A small servo motor drives a robot's wrist through a toothed belt, and this part holds it in the side of the forearm. Datum: the motor's axis; x along the belt.

- Motor: 40 mm square flange, pilot 30 mm across and 2.5 high, four M3 threads, 7 deep, on a 46 mm circle at 45°.
- Forearm: a flat-floored pocket, 75 mm along x and 46 across, round an opening that the motor stands in, its flange face level with the floor. M3 threads, 7 deep, at (±29, ±14). The screws have washers 7 mm across.
- The motor must shift 1.5 mm each way along x to tighten the belt, then stay put.
- The belt is tightened to 30 N a strand. Motor peak torque is 0.95 N m.
- 300 a year.

Everything here is flat, so the plate is cut by laser from S235, tumbled and zinc plated. No tool is needed.

It is 4 mm thick, which swallows the motor's 2.5 mm pilot in a 30.4 mm hole and lets a 10 mm screw reach 6 mm into the motor.

The motor is screwed fast to the plate, and the plate shifts. Four slots, 3.4 mm wide, give it 1.5 mm each way. Two strands at 30 N pull with 60 N. Four M3 at 2.2 kN hold 4 x 2200 x 0.15 = 1.3 kN by friction, so it won't creep.

The outline is 70 x 44 mm. Fully shifted, its end still lies 33.5 mm from the pocket's middle, beyond the washers' edge at 32.5, so they always bear on metal. With 3 mm of travel, 70 mm also stays inside the 75 mm pocket.

CAD program (build123d, mm):

```python
"""J5 motor plate."""

import math
from dataclasses import dataclass
from build123d import *

CLEARANCE = {3: 3.4, 4: 4.5, 5: 5.5, 6: 6.6, 10: 12}


def polar(r, angle):
    return r * math.cos(math.radians(angle)), r * math.sin(math.radians(angle))


def ring(d, count, start=0):
    return [polar(d / 2, start + 360 * k / count) for k in range(count)]


def corners(u, v, at=(0, 0)):
    return [(at[0] + a * u, at[1] + b * v) for a, b in ((1, 1), (-1, 1), (-1, -1), (1, -1))]


@dataclass
class Pocket:
    """A recess or window, with round corners."""

    face: Plane
    length: float
    width: float
    corner: float
    depth: float
    clear: float = 0  # how far above the face it cuts

    def outline(self):
        with BuildSketch() as sketch:
            if 2 * self.corner < self.width:
                RectangleRounded(self.length, self.width, self.corner)
            else:
                SlotOverall(self.length, self.width)
        return sketch.face()

    def cutter(self):
        return Solid.extrude(Pos(0, 0, self.clear) * self.outline(), (0, 0, -self.depth - self.clear))


@dataclass(frozen=True)
class Frame:
    """Servo motor flange and shaft. The flange face is z = 0 and the shaft points up."""

    square: float
    across: float  # over the corners
    pilot: float
    bolts: tuple  # circle, thread
    shaft: tuple  # diameter, length
    key: tuple  # width, length
    belt_at: float  # middle of key and pulley
    brake: float  # lengths
    encoder: float

    def points(self):
        return ring(self.bolts[0], 4, 45)


FRAME_40 = Frame(40, 52, 30, (46, 3), (8, 17), (3, 8), 12, 24, 18)
TENSION = 1.5  # a motor shifts so far each way in its slots
SMALL_PLATE = 4
J5_PLATE, J5_PLATE_BOLTS = (70, 44), corners(29, 14)
outline = Pocket(Plane.XY, *J5_PLATE, 6, 0).outline()
slots = J5_PLATE_BOLTS
slot_angle = 0

with BuildPart() as plate:
    with BuildSketch():
        add(outline)
        Circle(FRAME_40.pilot / 2 + 0.2, mode=Mode.SUBTRACT)
        with Locations(*FRAME_40.points()):
            Circle(CLEARANCE[3] / 2, mode=Mode.SUBTRACT)
        with Locations(*slots):
            SlotCenterToCenter(2 * TENSION, CLEARANCE[3], rotation=slot_angle, mode=Mode.SUBTRACT)
    extrude(amount=SMALL_PLATE)

result = plate.part
```
